This part cools and carries the speed controller of a car's radiator fan. Datum: the plane of the shroud's two seats, at the controller's centre; z points to the engine, sizes in mm.

- Seats for M5 bolts at (-58.5, -15.5) and (6, 40.5); a plain rest at (49, -14).
- Shroud window: x -50 to -2.5, y -28.5 to 7.5, with the fan's air beyond it. The shroud's floor lies from z -4 to -6.5.
- Power parts: 58 x 14 field centred at (-5, 2) on a board face at z 6. A 1.5 thermal pad there wants pressing to 1.
- Cover: rim at z 5.6 on a 4 thick rubber frame, 83 x 59 outside, which wants 15 to 25% squeeze. Its four lugs, at (±46, ±21), seat at z 10.5 and take M3 screws.
- Heat: up to 10 W, in air of 105 °C. Plug push: up to 90 N, centred at (-17.5, 15) or (15, 15).
- Splash water; 150,000 a year.

Fins, posts and ears in one piece at this volume point to die casting, in aluminium A380. Only the four M3 holes are drilled and tapped afterwards.

The base is 100 x 67 x 2.5 mm. That leaves 3.1 mm for the rubber, a squeeze of 22%. Posts 8 mm high stop the cover's lugs, so the screws can't crush the seal. A fence 7 mm high round the rubber keeps it in place and stiffens the thin base between the screws.

A pedestal rises 2.5 mm under the power parts and leaves the pad its 1 mm. At 3 W/mK, 10 W across 812 mm² costs about 4 K.

Nine fins, 34 mm long and 11 mm high, pass through the window and give about 6,400 mm² of side area. They taper from 2.6 to 1.5 mm so that they leave the die.

Two ears reach the bolts. With the rest they form a triangle round the centres of both plugs.

CAD program (FreeCAD, mm):

```python
"""Heat sink. z = 0 is the base's face toward the engine; the brief's z, from the shroud's seats, is 2.5 mm more."""

import math

import FreeCAD as App
import Part
from FreeCAD import Vector

CONTROLLER_AT, SINK = (212, 155, -25), (100, 67, 2.5)
CONTROLLER_BOLTS = ((153.5, 170.5), (218, 114.5))
FIN_X, FIN_PITCH, FINS, LAST_FIN_X, FIN_Y, FIN_L, FIN_H, FIN_ROOT = -45.5, 4.4, 8, -5, -11, 34, 11, 2.6
BOARD_Z = 3.5
COVER_SCREWS = [(x, y) for x in (-46, 46) for y in (-21, 21)]
LUG_Z = 8
TAP_DEPTH = 6.5
PAD_AT, PAD, PAD_GAP = (-5, 2), (58, 14, 1.5), 1
COVER = (81, 57)
FENCE_W = 2.5
FENCE_H = 7
FENCE_PLAY = 0.5
SINK_EARS = [(x - CONTROLLER_AT[0], CONTROLLER_AT[1] - y) for x, y in CONTROLLER_BOLTS]
GASKET = (COVER[0] + 2, COVER[1] + 2, 5.5)


def drafted_outline(corners, z, height, draft):
    """Makes a solid that narrows by the draft from a counterclockwise outline at z.

    Each corner is (x, y, radius, start angle, turn), and straight lines join the corners.
    An inside corner has no radius and a negative turn; the draft rounds it.
    """
    shrink = abs(height) * math.tan(math.radians(draft))
    faces = []
    rings = []
    for level, inset in ((z, 0), (z + height, shrink)):
        ring = []
        for x, y, radius, start, turn in corners:
            r = radius - inset
            angles = [math.radians(a) for a in (start, start + turn / 2, start + turn)]
            ring.append([Vector(x + r * math.cos(a), y + r * math.sin(a), level) for a in angles])
        rings.append(ring)

        edges = []
        for i, (first, middle, last) in enumerate(ring):
            if abs(corners[i][2] - inset) > 1e-6:
                edges.append(Part.Arc(first, middle, last).toShape())
            edges.append(Part.makeLine(last, ring[(i + 1) % len(ring)][0]))
        faces.append(Part.Face(Part.Wire(edges)))

    base, end = rings
    for i, (x, y, radius, start, turn) in enumerate(corners):
        j = (i + 1) % len(corners)
        faces.append(Part.makeLine(base[i][0], end[i][0]).revolve(Vector(x, y, 0), Vector(0, 0, 1), turn))
        faces.append(Part.Face(Part.makePolygon([base[i][2], base[j][0], end[j][0], end[i][2], base[i][2]])))
    return Part.Solid(Part.Shell(faces))


def drafted(length, width, radius, height, draft, at=(0, 0, 0)):
    """Extrudes a rounded rectangle centred at this point, narrowing by the draft."""
    dx, dy = length / 2 - radius, width / 2 - radius
    corners = [
        (at[0] + sx * dx, at[1] + sy * dy, radius, start, 90)
        for sx, sy, start in ((1, 1, 0), (-1, 1, 90), (-1, -1, 180), (1, -1, 270))
    ]
    return drafted_outline(corners, at[2], height, draft)


def drafted_pin(radius, height, draft, at):
    """Makes a round pin that stands on this point, narrowing by the draft."""
    return Part.makeCone(radius, radius - height * math.tan(math.radians(draft)), height, Vector(*at))


def edges_within(shape, low, high):
    """Finds the edges that lie wholly in a box."""
    box = App.BoundBox(*low, *high)
    return [edge for edge in shape.Edges if box.isInside(edge.BoundBox)]


length, width, thickness = SINK
half_l, half_w, corner, ear_r = length / 2, width / 2, 5, 7
(left_x, left_y), (top_x, top_y) = SINK_EARS

# plate with its two ears
sink = drafted_outline(
    [
        (corner - half_l, corner - half_w, corner, 180, 90),
        (half_l - corner, corner - half_w, corner, 270, 90),
        (half_l - corner, half_w - corner, corner, 0, 90),
        (top_x + ear_r, half_w, 0, 90, -90),
        (top_x, top_y, ear_r, 0, 180),
        (top_x - ear_r, half_w, 0, 180, -90),
        (corner - half_l, half_w - corner, corner, 90, 90),
        (-half_l, left_y + ear_r, 0, 180, -90),
        (left_x, left_y, ear_r, 90, 180),
        (-half_l, left_y - ear_r, 0, 270, -90),
    ],
    0,
    -thickness,
    3,
)

for x in [FIN_X + i * FIN_PITCH for i in range(FINS)] + [LAST_FIN_X]:
    sink = sink.fuse(drafted(FIN_ROOT, FIN_L, 1, -FIN_H, 2.8, (x, FIN_Y, -thickness)))

# land between the last two fins
land_x = FIN_X + (FINS - 1) * FIN_PITCH
sink = sink.fuse(
    drafted(LAST_FIN_X - land_x, FIN_L - 1, 0.8, -3.5, 5, ((land_x + LAST_FIN_X) / 2, FIN_Y, -thickness))
)

# pedestal under the power parts
sink = sink.fuse(drafted(PAD[0] + 2, PAD[1] + 2, 2, BOARD_Z - PAD_GAP, 5, (*PAD_AT, 0)))

# fence, drafted on both sides
outer, inner = [
    drafted(GASKET[0] + 2 * grow, GASKET[1] + 2 * grow, GASKET[2] + grow, FENCE_H, draft)
    for grow, draft in ((FENCE_PLAY + FENCE_W, 4), (FENCE_PLAY, -4))
]
sink = sink.fuse(outer.cut(inner)).removeSplitter()

# feet of the fence and pedestal, then roots of the fins
sink = sink.makeFillet(0.4, edges_within(sink, (-45, -33, -0.1), (45, 33, 0.1)))
sink = sink.makeFillet(0.5, edges_within(sink, (-48, -30, -thickness - 0.1), (0, 10, -thickness + 0.1)))

lugs = [drafted_pin(7 / 2, LUG_Z, 3, (x, y, 0)) for x, y in COVER_SCREWS]
ear_holes = [drafted_pin(6 / 2, thickness, 3, (x, y, -thickness)) for x, y in SINK_EARS]
taps = [
    Part.makeCylinder(3 / 2, TAP_DEPTH, Vector(x, y, LUG_Z), Vector(0, 0, -1)) for x, y in COVER_SCREWS
]  # M3

result = sink.multiFuse(lugs).cut(ear_holes).cut(taps).removeSplitter()
Part.show(result)
```
